Under the opening where machines leave a lift, hands or tools could reach the moving carriage. We need a guard there, one for each of four lifts a year.

Measure x from the lift's front face and heights from the floor. Two upright 50 mm tubes with 3 mm walls are centred at x 245 and 605. Panes beside the opening use their outer halves. A cross tube at the bottom spans 112 to 162.

The next conveyor's end reaches over the guard's place from height 810 upward, so the guard has to stay below it. In front there are 25 mm to the neighbouring frame.

Inside, the carriage's stopper passes 13 mm behind the tubes' outer face. A push of 150 N must not bring the guard into its way.

The 13 mm behind the guard decides its stiffness. A flat 2 mm steel sheet, screwed along both uprights, spans 332 between screw lines. If 150 N spreads over half its height, it bends 150 × 332³ / (48 × 210,000 × 220) = 2.5 mm. The free top edge gives way more: as a plate held along both uprights, it bends 0.059 × 150 × 332² × 12 × 0.91 / (210,000 × 2³) = 6.3 mm under 150 N at its middle. That still leaves 6.7 of the 13 mm, so it needs no folds or ribs.

It is 356 wide, from x 247 to 603, which leaves the outer halves of the tubes to the panes. It runs from 140, over the bottom tube, to 804. That is 6 below the neighbouring conveyor.

Three M4 screws on each side go through 5.8 holes, which make up for the welded frame's errors. Sheet and screw heads take about 4 of the 25 mm in front. I cut it from DC01 by laser, break the outer face's edges by 0.3 where hands meet them, and powder-coat it.

The part in build123d (millimetres):

```python
"""Lift apron."""

from build123d import *

TRACK_Z = 850
EDGE_BREAK = 0.3  # chamfer on cut edges that a hand meets
BEAM = 100
BEAM_Z = 1855
GANTRY_Z = BEAM_Z + BEAM
FASCIA_T = 2
SIDE_BOTTOM = -40
TABLE = (340, 430, 6)
TABLE_Z = TRACK_Z + SIDE_BOTTOM - TABLE[2]
JAMB_XS, JAMB_SCREW, END_FIXINGS = (245, 605), 14, range(200, 1900, 280)
END_PANE_ZS = (140, GANTRY_Z)
END_PANE_EDGE = 2
APRON_TOP = TABLE_Z


def break_edges(*sides):
    """Chamfers the outline of the open part's underside (0) or top face (-1)."""
    levels = faces().filter_by(Plane.XY).sort_by(Axis.Z)
    chamfer([e for side in sides for e in levels[side].outer_wire().edges()], EDGE_BREAK)


def screen(across, zs, thickness, screws, ways=()):
    """An upright guard drawn flat, with y as the height above the floor; ways are (across, height, diameter) for leads."""
    with BuildPart() as p:
        with BuildSketch():
            with Locations((across[0], zs[0])):
                RectangleRounded(across[1] - across[0], zs[1] - zs[0], 3, align=Align.MIN)
            for u, z, d in [*((u, z, 5.8) for u, z in screws), *ways]:
                with Locations((u, z)):
                    Circle(d / 2, mode=Mode.SUBTRACT)
        extrude(amount=thickness)
    return p.part


def bay_screws(bay, zs):
    return [(x, z) for x in (bay[0] + JAMB_SCREW, bay[1] - JAMB_SCREW) for z in zs]


def end_guard(bay, top, thickness, zs, ways=()):
    return screen((bay[0] + END_PANE_EDGE, bay[1] - END_PANE_EDGE), (END_PANE_ZS[0], top), thickness, bay_screws(bay, zs), ways)


with BuildPart() as p:
    add(end_guard(JAMB_XS, APRON_TOP, FASCIA_T, END_FIXINGS[:3]))
    break_edges(-1)

result = p.part
```
